- One side wall of a pallet stacker's frame, on the side where the truck docks to charge. 150 a year.
- Datum: x back from the pallet's near end, z from the ground.
- Inside face: mast rail at x 83 to 191, bringing a moment of 5.9 kN m; its foot plate at x 107 to 191, z 57 to 70; bulkheads at x 248.5 and 455; between mast and rear bulkhead the battery's floor plate, welded on at x 195 to 455, z 76 to 88.5.
- On top: the battery lid closes at z 876.
- Outside face: a sensor post with M6 threads at x 508 and 544, z 420 and 830, and a lead entry at x 526, z 720, for a 15 mm plug.
- Charging contacts centred at x 380, z 520, with M6 screws 60 mm each side and two 7 mm cables behind.
- The battery needs at least 220 cm² of air inlet, low down.
- Keep 25 mm off the ground and ahead of x 575.

This wall ties mast, bulkheads and post together, so it is one flat plate: S235, 9.53 mm thick, laser-cut, then drilled and tapped. It is 433 mm wide, and in its own plane the mast's 5.9 kN m gives only about 21 MPa, even across the air slots. That leaves freedom to cut holes.

The front edge at x 135 overlaps the rail by 56 mm for welding. At the bottom a toe runs forward to x 107 to meet the whole foot plate.

Air enters through two columns of 16 slots, 80 x 10 mm, between z 145 and 455. They give 249 cm² and leave 10 mm of steel between slots.

The post has its own threads, so the plate gets 6.6 mm clearance holes there. The contacts screw into M6 threads in the plate itself. Their cables pass a 36 mm hole, and the post's lead a 24 mm one, both with room for a rubber sleeve. Three 12 mm holes locate the plate in the welding jig.

The model, in build123d:

```python
"""Charger side plate."""

from math import radians, sin, tan
from build123d import *

X, Y, Z = Vector(1, 0, 0), Vector(0, 1, 0), Vector(0, 0, 1)
T10 = 9.53
CLEAR = {3: 3.4, 4: 4.5, 5: 5.5, 6: 6.6, 8: 9, 10: 11, 12: 13.5, 16: 17.5}
GROUND = 30
FRAME_TOP = 876
SIDE_FRONT = 135
SIDE_TOE = 107
SIDE_REAR = 568
LEAD_HOLE = 24
WALL_HOLE = 36
INLET_X = (310, 400)
INLET_Z = 300
INLET_SLOT = (80, 10, 20, 16)
POST_FRONT = 482
POST_DEEP = 88.9
POST_X = POST_FRONT + POST_DEEP / 2
POST_LEAD_Z = 720
POST_BOLTS, BOX_BOLTS = [[(POST_X + x, z) for x in (-18, 18) for z in heights] for heights in ((420, 830), (1720, 1915))]
CHARGER_AT = (380, 520)


def at(x, y, z, up=Z, along=None):
    """The place of a piece whose z axis points along up."""
    return Location(Plane((x, y, z), x_dir=along or (X if abs(up.X) < 0.9 else Y), z_dir=up))


def outline(corners):
    """A flat face from its corners; a third number rounds that corner."""
    ends = []
    for before, here, after in zip([corners[-1], *corners], corners, [*corners[1:], corners[0]]):
        p = Vector(*here[:2])
        a, b = (Vector(*before[:2]) - p).normalized(), (Vector(*after[:2]) - p).normalized()
        r, half = here[2] if len(here) > 2 else 0, radians(a.get_angle(b)) / 2
        ends.append((p + a * r / tan(half), p + (a + b).normalized() * r * (1 / sin(half) - 1), p + b * r / tan(half)) if r else (p,))
    edges = []
    for here, after in zip(ends, [*ends[1:], ends[0]]):
        edges += [Edge.make_three_point_arc(*here)] if len(here) > 1 else []
        edges += [Edge.make_line(here[-1], after[0])] if (here[-1] - after[0]).length > 1e-6 else []
    face = Face(Wire(edges))
    return face if face.normal_at().Z > 0 else -face


def slab(plane, corners, start, end, mode=Mode.ADD):
    """Extrudes an outline on plane from start to end along its normal."""
    extrude(plane.offset(start) * outline(corners), amount=end - start, dir=plane.z_dir, mode=mode)


def rod(d, spots, way, length, mode=Mode.ADD):
    with Locations(*[at(*spot, way) for spot in spots]):
        Cylinder(d / 2, length, align=(Align.CENTER, Align.CENTER, Align.MIN), mode=mode)


def drill(d, spots, way, depth):
    rod(d, spots, way, depth, Mode.SUBTRACT)


def air_slots(plane, spots, slot, depth):
    """A row of slots about each spot; slot is their length, width, pitch and count."""
    length, width, pitch, count = slot
    with BuildSketch(plane) as slots, Locations(*spots), GridLocations(1, pitch, 1, count):
        SlotOverall(length, width)
    extrude(slots.sketch, amount=depth, both=True, mode=Mode.SUBTRACT)


def side_plate():
    slab(Plane.XZ, [(SIDE_TOE, GROUND, 5), (SIDE_REAR, GROUND, 5), (SIDE_REAR, FRAME_TOP, 5), (SIDE_FRONT, FRAME_TOP), (SIDE_FRONT, 76, 5), (SIDE_TOE, 76)], -T10 / 2, T10 / 2)
    side_holes(12, [(183, 77), (445, 107), (151, 724)])  # holes for the welding jig
    side_holes(CLEAR[6], POST_BOLTS)
    side_holes(LEAD_HOLE, [(POST_X, POST_LEAD_Z)])


def side_holes(d, spots):
    drill(d, [(x, -T10 / 2, z) for x, z in spots], Y, T10)


with BuildPart() as plate:
    side_plate()
    side_holes(WALL_HOLE, [CHARGER_AT])
    air_slots(Plane.XZ, [(x, INLET_Z) for x in INLET_X], INLET_SLOT, T10)  # 250 cm2 of inlet for the battery
    side_holes(6, [(CHARGER_AT[0] + x, CHARGER_AT[1]) for x in (-60, 60)])

result = plate.part
```
